An outdoor camera sits in an aluminium housing that is open on top for fitting and wiring. It needs a removable roof against sun and rain.

- Housing top: flat, 120 long and 76 wide, with 5 mm radii at the two rear corners.
- Opening: 104 × 62. The rim is 12 mm wide in front, 4 behind and 7 at the sides.
- Threads in the rim: M3, 20 and 108 mm behind the front face, 34.5 to each side of the middle.
- In front stands a 22 mm thick camera bezel, level with the housing's top.
- Joint sealed with paste at assembly.
- 60 a year.

Nothing presses on this roof but weather, so a flat sheet is enough: 2 mm 5052, laser-cut, with no bends and no tooling. The alloy resists weather well, and the sheet is painted.

The rear rim is only 4 mm wide, so the sheet has to cover all of it to give the sealant a full bed. I therefore let it follow the housing's outline exactly, 120 × 76 mm with the same 5 mm rear corners, and no edge stands out at the sides or behind to catch on branches. The front edge is straight and ends at the bezel's back, where it stands 2 mm above the bezel; a branch that slides back over the bezel can still catch there. Four 3.4 mm holes lie over the threads, in the middle of the 7 mm side rims, which leaves sealant on both sides of each screw.

The part in build123d (millimetres):

```python
"""Sunshade. x = 0 is the housing's front face, with x forward; z = 0 is the lens's axis, 28 below the housing's top."""

import math
from collections import namedtuple
from functools import cache
from build123d import *

UP = (0, 0, 1)
SIDES = (-1, 1)  # right, left
CLEARANCE = {3: 3.4, 4: 4.5, 5: 5.5, 6: 6.6, 8: 9, 10: 11, 12: 13.5}
WELL = {3: 6.5, 4: 8, 5: 10, 6: 11, 8: 14, 10: 18, 12: 20}
Screws = namedtuple("Screws", "head d length places")


def facing(way, *points):
    return [Plane(p, z_dir=way).location for p in points]


def sunk(places, depth):
    return [p * Pos(0, 0, -depth) for p in places]


CAMERA_HALF = 38
CAMERA_TOP = 28
CAMERA_LONG = 120
SHADE_T = 2
SHADE_SCREWS = Screws("Button", 3, 8, facing(UP, *[(x, j * (CAMERA_HALF - 3.5), CAMERA_TOP + SHADE_T) for x in (-108, -20) for j in SIDES]))


class Outline(BaseSketchObject):
    """A closed outline through corners (x, y) or (x, y, radius)."""

    def __init__(self, *points, mode=Mode.ADD):
        ends, edges = [], []
        for before, corner, after in zip(points[-1:] + points[:-1], points, points[1:] + points[:1]):
            at, size = Vector(corner[:2]), corner[2] if len(corner) > 2 else 0
            a, b = (Vector(before[:2]) - at).normalized(), (Vector(after[:2]) - at).normalized()
            half = math.radians(a.get_angle(b)) / 2
            back = size / math.tan(half) if size > 0 else -size
            ends.append((at + a * back, at + b * back))
            if size > 0:
                edges.append(Edge.make_three_point_arc(ends[-1][0], at + (a + b).normalized() * (size / math.sin(half) - size), ends[-1][1]))
            elif size < 0:
                edges.append(Edge.make_line(*ends[-1]))
        edges += [Edge.make_line(p[1], q[0]) for p, q in zip(ends, ends[1:] + ends[:1]) if (p[1] - q[0]).length > 1e-6]
        face = Face(Wire.combine(edges)[0])
        super().__init__(face if face.normal_at().Z > 0 else -face, mode=mode)


class Bore(BasePartObject):
    """A stepped hole down from the place: steps of (diameter, depth), with a chamfer at its mouth."""

    def __init__(self, *steps, chamfer=0):
        first, depth = steps[0][0] / 2, 0
        points = [(0, 0), (first + chamfer, 0)] + [(first, -chamfer)] * bool(chamfer)
        for d, end in steps:
            points += [(d / 2, -depth)] * bool(depth) + [(d / 2, -end)]
            depth = end
        section = Face(Wire.make_polygon([(r, 0, z) for r, z in points + [(0, -depth)]]))
        super().__init__(Solid.revolve(section, 360, Axis.Z), mode=Mode.SUBTRACT)


def bore(places, *steps, chamfer=0):
    with Locations(*places):
        Bore(*steps, chamfer=chamfer)


def clear(screws, grip, well=0):
    """Clearance holes for a set of screws, countersunk or under a counterbore."""
    d = CLEARANCE[screws.d]
    if well:
        bore(sunk(screws.places, -well), (WELL[screws.d], well), (d, well + grip))
    else:
        bore(screws.places, (d, grip), chamfer=(2.24 * screws.d - d) / 2 if screws.head == "Sunk" else 0)


@cache
def make_sunshade():
    with BuildPart() as shade:
        with BuildSketch(Plane.XY.offset(CAMERA_TOP)):
            Outline((0, -CAMERA_HALF), (0, CAMERA_HALF), (-CAMERA_LONG, CAMERA_HALF, 5), (-CAMERA_LONG, -CAMERA_HALF, 5))
        extrude(amount=SHADE_T)
        clear(SHADE_SCREWS, SHADE_T)
    return shade.part


result = make_sunshade()
```
